Two wheels run side by side on one fixed axle, one on each side of a steel castor hub. Take the hub's middle as datum. The hub is 100 wide with a 36 mm bore, and must hold the axle without turning.

Each wheel comes with ball bearings, a 30 mm bore and a 66 mm long hub. The wheels must stand 3 mm clear of the castor hub on both sides and come off for replacement. Allow no more than 10 mm beyond the outer wheel faces.

Each wheel normally carries up to 8.4 kN. Over a floor joint one wheel may briefly take both shares, 16.9 kN. The axle doesn't rotate under the load. Factory floor, some dirt and water. 16 a year.

The middle is 36.05 mm across, a press fit in the hub, and 106 long. Its ends stand 3 mm out of the hub and form the shoulders for the wheels. Outside them are 29.96 mm journals for the 30 mm bearings.

With all 16.9 kN on one wheel, 33 mm from the shoulder, the journal bends with 558 N m, or 211 MPa. The square corner can roughly double that locally, past S355's yield, so the axle is 42CrMo4. The bar must come quenched and tempered, to yield at 650 MPa or more; soft-annealed, it would yield at about 420.

Standard 30 mm circlips keep the wheels on, in grooves 28.6 across and 1.6 wide. The grooves start 0.1 mm beyond the wheel hub. The axle ends 3.4 mm beyond each groove, enough shoulder for the clip and within the room allowed. The piece is symmetrical, turned and grooved from both ends, and blackened.

The part in build123d (millimetres):

```python
"""Castor axle."""

from build123d import *

LEAD_IN = 0.5
WHEEL_HUB = 66
JOURNAL = 30
AXLE_D = 36
AXLE_SHOULDER = 53
CLIP_X, CLIP_GROOVE = AXLE_SHOULDER + WHEEL_HUB + 0.1, (28.6, 1.6)  # DIN 471 groove


def steps(z, *lengths):
    """(r, z) corners of a row of diameters: each (d, z at which it ends)."""
    points = []
    for d, end in lengths:
        points += [(d / 2, z), (d / 2, end)]
        z = end
    return points


def section(outside, inside=(), edge=LEAD_IN):
    """The half section of a turned piece from its rising outside and inside, with a lead-in on each outer corner but the grooves'."""
    ring = [*outside, *(inside[::-1] or [(0, outside[-1][1]), (0, outside[0][1])])]
    ring = [p for p, q in zip(ring, ring[1:] + ring[:1]) if p != q]
    out = []
    for k, p in enumerate(ring):
        a, b = Vector(*ring[k - 1]) - Vector(*p), Vector(*ring[(k + 1) % len(ring)]) - Vector(*p)
        square = abs(a.dot(b)) < 1e-6 and b.cross(a).Z > 0
        if edge and square and p[0] > 0 and min(a.length, b.length) > 2 * edge + 0.3 and not groove_lip(ring, k):
            out += [(p[0] + v.normalized().X * edge, p[1] + v.normalized().Y * edge) for v in (a, b)]
        else:
            out.append(p)
    return out


def groove_lip(ring, k):
    for way in (1, -1):
        lip, root, far, back = (ring[(k + way * i) % len(ring)] for i in range(4))
        if lip[1] == root[1] and root[0] == far[0] and far[1] == back[1] and (lip[0] - root[0]) * (back[0] - far[0]) > 0:
            if way * (root[0] - lip[0]) * (far[1] - root[1]) < 0:
                return True
    return False


def revolved(points):
    with BuildSketch(Plane.XZ) as half:
        Polygon(*points, align=None)
    return half.sketch


def axle_section():
    groove, wide = CLIP_GROOVE
    half = [(JOURNAL - 0.04, -CLIP_X - wide), (groove, -CLIP_X), (JOURNAL - 0.04, -AXLE_SHOULDER)]
    other = [(JOURNAL - 0.04, CLIP_X), (groove, CLIP_X + wide), (JOURNAL - 0.04, CLIP_X + 5)]
    return section(steps(-CLIP_X - 5, *half, (AXLE_D + 0.05, AXLE_SHOULDER), *other), edge=0.5)


points = axle_section()

with BuildPart() as piece:
    revolve(revolved(points), Axis.Z)

result = piece.part
```
